Crankshaft for a three-cylinder generator diesel: stroke 127 mm, 1,500 rpm clockwise seen from the front, firing every 240°.

Distances run forward from the flywheel's joint. Main shells, 76 mm bore and 24 wide, sit at 53.5, 168.5, 283.5 and 398.5. The one at 168.5 has flanges, 30.8 overall, and locates the shaft. Rods run midway between, on shells of 63 mm bore, 31 wide; their ends are 39.7 wide.

The flywheel has a 110 mm register and six M12 bolts on 80. An oil seal for 110 mm runs at 16 to 26. A gear (438 to 458) and a pulley (458 to 532) have 42 mm bores and 12 mm keys; one M16 bolt holds both.

Each piston pushes with 70 kN; the mean torque reaches 196 N m at 10% overload, and each firing exceeds it several times over for a moment. Oil reaches the mains at 4 bar. Bays are 89 long, with a swing radius of 112.5. Reduce the rocking couple as far as that allows. 200 a year.

Firing every 240° puts the three pins 120° apart, and the stroke puts them 63.5 mm off the axis. The shaft is cast in ductile iron GJS-600. Sand and cores give webs and counterweights their shape, and 200 a year would hardly pay for forging dies of this size. Journals and pins are then turned and ground, and last nitrided and polished, as grinding would take the thin hard layer off again.

Half the piston's force bends each web, which is 22 mm thick and 86 wide: 35,000 × 26.5 / (86 × 22² / 6) = 134 MPa before notch effects. Pins and main journals overlap by 6 mm, and fillets of 4 and 2 mm ease the corners.

The located journal is 31 mm long, which leaves the flanged shell 0.2 mm of end play.

Four counterweights of 109 mm radius sit on the end throws, turned 30° into the plane of the rocking couple. The middle throw makes no couple about the shaft's centre and has none. Drillings of 6 mm lead oil from the three front journals to the pins.

The part in CadQuery (millimetres):

```python
"""Crankshaft. X runs forward along its axis, with the flywheel's joint at x = -98; the front crankpin stands up, along +Z."""

from math import asin, cos, degrees, radians, sin, sqrt
import cadquery as cq


def polar(r, angle, about=(0, 0)):
    return about[0] + r * cos(radians(angle)), about[1] + r * sin(radians(angle))


def circle_of(d, n, start=0, about=(0, 0)):
    return [polar(d / 2, start + k * 360 / n, about) for k in range(n)]


METRIC = {4: (7, 2.8, 3.2, 4.5, 0.7), 5: (8, 3.5, 4.7, 5.5, 0.8), 6: (10, 4, 5.2, 6.6, 1), 8: (13, 5.3, 6.8, 9, 1.25),
          10: (16, 6.4, 8.4, 11, 1.5), 12: (18, 7.5, 10.8, 13.5, 1.75), 14: (21, 8.8, 12.8, 15.5, 2), 16: (24, 10, 14.8, 17.5, 2)}
KEYS = {6: (6, 2.5), 10: (8, 3), 12: (8, 3), 16: (10, 4), 18: (11, 4)}
STROKE = 127
CYLINDER_PITCH = 115
THROW = STROKE / 2
BLOCK_X0 = -70
BLOCK_X1 = 326
BLOCK_X = (BLOCK_X0 + BLOCK_X1) / 2
CYLINDERS = [BLOCK_X + k * CYLINDER_PITCH for k in (1, 0, -1)]
PHASES = (0, 480, 240)  # crank degrees since each cylinder fired
MAINS = [BLOCK_X + k * CYLINDER_PITCH for k in (1.5, 0.5, -0.5, -1.5)]
JOURNAL_D = 76
CRANKPIN_D = 63
WEB_T = 22
CRANKPIN_L = 40
CRANK_FILLET = 2
COUNTERWEIGHT_R = 109
COUNTERWEIGHT_TURNS = (-30, None, 30)  # from straight opposite each pin: the end throws' weights lie in the plane of the rocking couple, and the middle throw needs none
WEB_HUB_R = 48
WEB_CROWN_R = 38
WEB_CROWN_T = 5
PIN_FILLET = 4
CRANK_OIL_IN, CRANK_OIL_OUT = 220, 40  # degrees ahead of the throw; the oil way keeps 5 from the fillets
CRANK_OIL_MOUTH = 8, 8  # a spot face starts each drill square: its size, and its depth from where the drill sets out
CRANK_FLANGE_X, CRANK_FLANGE_D, NOSE_COLLAR_D, NOSE_D, NOSE_END = -98, 110, 52, 42, 432
FLYWHEEL_SPOTS = circle_of(80, 6)
JOURNAL_PLAY = 0.03
CRANK_OIL_D = 6
NOSE_KEY_W = 12
GEAR_X0 = 340
GEAR_X1 = 360
GEAR_X = (GEAR_X0 + GEAR_X1) / 2
PULLEY_KEY_X = 408


def blind_thread(face, d, depth, spots=((0, 0),)):
    """The room of a thread along the normal of face; its tap drill runs two pitches further."""
    pitch = METRIC[d][4]
    thread = face.pushPoints(spots).circle(d / 2).extrude(depth)
    drill = face.pushPoints(spots).circle(round(d - pitch + 0.01, 1) / 2).extrude(depth + 2 * pitch)
    return thread.union(drill)


def peg(d, start, end):
    way = end - start
    return cq.Workplane(obj=cq.Solid.makeCylinder(d / 2, way.Length, start, way))


def key_floor(d, key_w):
    height, rise = KEYS[key_w]
    return d / 2 + rise - height


def key_seat(x, d, key_w, length):
    floor = key_floor(d, key_w)
    return cq.Workplane("XY", origin=(x, 0, floor)).slot2D(length, key_w).extrude(d / 2 + 1 - floor)


def web_blank(turn):
    """The crankpin lies along +Z; the counterweight, if there is one, is half a disc."""
    face = cq.Workplane("YZ", origin=(CRANKPIN_L / 2, 0, 0))
    lean = degrees(asin((WEB_HUB_R - WEB_CROWN_R) / THROW))
    pin = (0, THROW)
    arm = (
        face.moveTo(*polar(WEB_HUB_R, lean))
        .lineTo(*polar(WEB_CROWN_R, lean, pin))
        .threePointArc((0, THROW + WEB_CROWN_R), polar(WEB_CROWN_R, 180 - lean, pin))
        .lineTo(*polar(WEB_HUB_R, 180 - lean))
        .threePointArc((0, -WEB_HUB_R), polar(WEB_HUB_R, lean))
        .close()
        .extrude(WEB_T)
    )
    if turn is None:
        return arm
    weight = (
        face.moveTo(*polar(COUNTERWEIGHT_R, turn + 180))
        .threePointArc(polar(COUNTERWEIGHT_R, turn - 90), polar(COUNTERWEIGHT_R, turn))
        .close()
        .extrude(WEB_T)
    )
    across, up = polar(1, turn + 90)
    return (
        weight.union(arm)
        .edges("|X")
        .filter(lambda e: abs(e.Center().y * across + e.Center().z * up) < 1e-3)
        .fillet(8)
    )


def crank_webs(k):
    """The webs to both sides of the k-th crankpin. Their outer faces slope away over the pin, where metal only adds unbalance."""
    inner, outer, over = CRANKPIN_L / 2, CRANKPIN_L / 2 + WEB_T, THROW + WEB_CROWN_R + 1
    slope = (
        cq.Workplane("XZ")
        .polyline([(outer, WEB_HUB_R + 1), (outer, over), (inner + WEB_CROWN_T, over)])
        .close()
        .extrude(STROKE, both=True)
    )
    web = web_blank(COUNTERWEIGHT_TURNS[k]).cut(slope)
    return (
        web.union(web.mirror("YZ"))
        .rotate((0, 0, 0), (1, 0, 0), -PHASES[k])
        .translate((CYLINDERS[k], 0, 0))
    )


def journal(x0, x1, d, corner=CRANK_FILLET, at=(0, 0)):
    """A journal, with a fillet to the cheek at each end."""
    r = d / 2 - JOURNAL_PLAY
    rim = r + corner + 1
    mid = corner * (1 - sqrt(0.5))
    return (
        cq.Workplane("XY", origin=(0, *at))
        .moveTo(x0 - 1, 0)
        .lineTo(x0 - 1, rim)
        .lineTo(x0, rim)
        .lineTo(x0, r + corner)
        .threePointArc((x0 + mid, r + mid), (x0 + corner, r))
        .lineTo(x1 - corner, r)
        .threePointArc((x1 - mid, r + mid), (x1, r + corner))
        .lineTo(x1, rim)
        .lineTo(x1 + 1, rim)
        .lineTo(x1 + 1, 0)
        .close()
        .revolve(360, (0, 0, 0), (1, 0, 0))
    )


def crank_key_seats():
    """Middle and length."""
    return (GEAR_X, 18), (PULLEY_KEY_X, 40)


def main_journals():
    """The three behind the front one, from cheek to cheek."""
    cheek = CRANKPIN_L / 2 + WEB_T
    return [(start, x - cheek) for start, x in zip((CYLINDERS[1] + cheek, CYLINDERS[2] + cheek, BLOCK_X0 - 1), CYLINDERS)]


def crank_flange():
    flange_r = CRANK_FLANGE_D / 2
    return (
        cq.Workplane("XY")
        .polyline([
            (CRANK_FLANGE_X, 0), (CRANK_FLANGE_X, flange_r - 1), (CRANK_FLANGE_X + 2, flange_r),
            (BLOCK_X0 - 1, flange_r), (BLOCK_X0 - 1, 0),
        ])
        .close()
        .revolve(360, (0, 0, 0), (1, 0, 0))
    )


def crank_nose():
    """The front main journal and the nose."""
    x0, r, nose_r = CYLINDERS[0] + CRANKPIN_L / 2 + WEB_T, JOURNAL_D / 2 - JOURNAL_PLAY, NOSE_D / 2 - 0.01
    rim = r + CRANK_FILLET + 1
    mid = CRANK_FILLET * (1 - sqrt(0.5))
    return (
        cq.Workplane("XY")
        .moveTo(x0 - 1, 0)
        .lineTo(x0 - 1, rim)
        .lineTo(x0, rim)
        .lineTo(x0, r + CRANK_FILLET)
        .threePointArc((x0 + mid, r + mid), (x0 + CRANK_FILLET, r))
        .lineTo(BLOCK_X1 - 2, r)
        .lineTo(BLOCK_X1 - 2, NOSE_COLLAR_D / 2)
        .lineTo(GEAR_X0, NOSE_COLLAR_D / 2)
        .lineTo(GEAR_X0, nose_r)
        .lineTo(NOSE_END - 1, nose_r)
        .lineTo(NOSE_END, nose_r - 1)
        .lineTo(NOSE_END, 0)
        .close()
        .revolve(360, (0, 0, 0), (1, 0, 0))
    )


def crank_oil_ways():
    """From each main journal to the next crankpin: midway between the fillets, and out on the pin's leading side, where the shell bears least."""
    ways = []
    for main, x, phase in zip(MAINS, CYLINDERS, PHASES):
        inlet = cq.Vector(main, *polar(JOURNAL_D / 2, 90 - phase - CRANK_OIL_IN))
        outlet = cq.Vector(x, *polar(CRANKPIN_D / 2, 90 - phase - CRANK_OIL_OUT, polar(THROW, 90 - phase)))
        past = (outlet - inlet).normalized() * 4.5
        ways.append((inlet - past, outlet + past))
    return ways


crank = crank_flange()
for x0, x1 in main_journals():
    crank = crank.union(journal(x0, x1, JOURNAL_D))
crank = crank.union(crank_nose())
for k in range(3):
    crank = crank.union(crank_webs(k))
for x, phase in zip(CYLINDERS, PHASES):
    crank = crank.union(journal(x - CRANKPIN_L / 2, x + CRANKPIN_L / 2, CRANKPIN_D, PIN_FILLET, at=polar(THROW, 90 - phase)))

for a, b in crank_oil_ways():
    mouth = (b - a).normalized() * CRANK_OIL_MOUTH[1]
    crank = (
        crank.cut(peg(CRANK_OIL_D, a, b))
        .cut(peg(CRANK_OIL_MOUTH[0], a, a + mouth))
        .cut(peg(CRANK_OIL_MOUTH[0], b, b - mouth))
    )
for x, length in crank_key_seats():
    crank = crank.cut(key_seat(x, NOSE_D, NOSE_KEY_W, length))
crank = crank.cut(blind_thread(cq.Workplane("YZ", origin=(CRANK_FLANGE_X, 0, 0)), 12, 20, FLYWHEEL_SPOTS))
crank = crank.cut(blind_thread(cq.Workplane("ZY", origin=(NOSE_END, 0, 0)), 16, 36))

result = crank
```
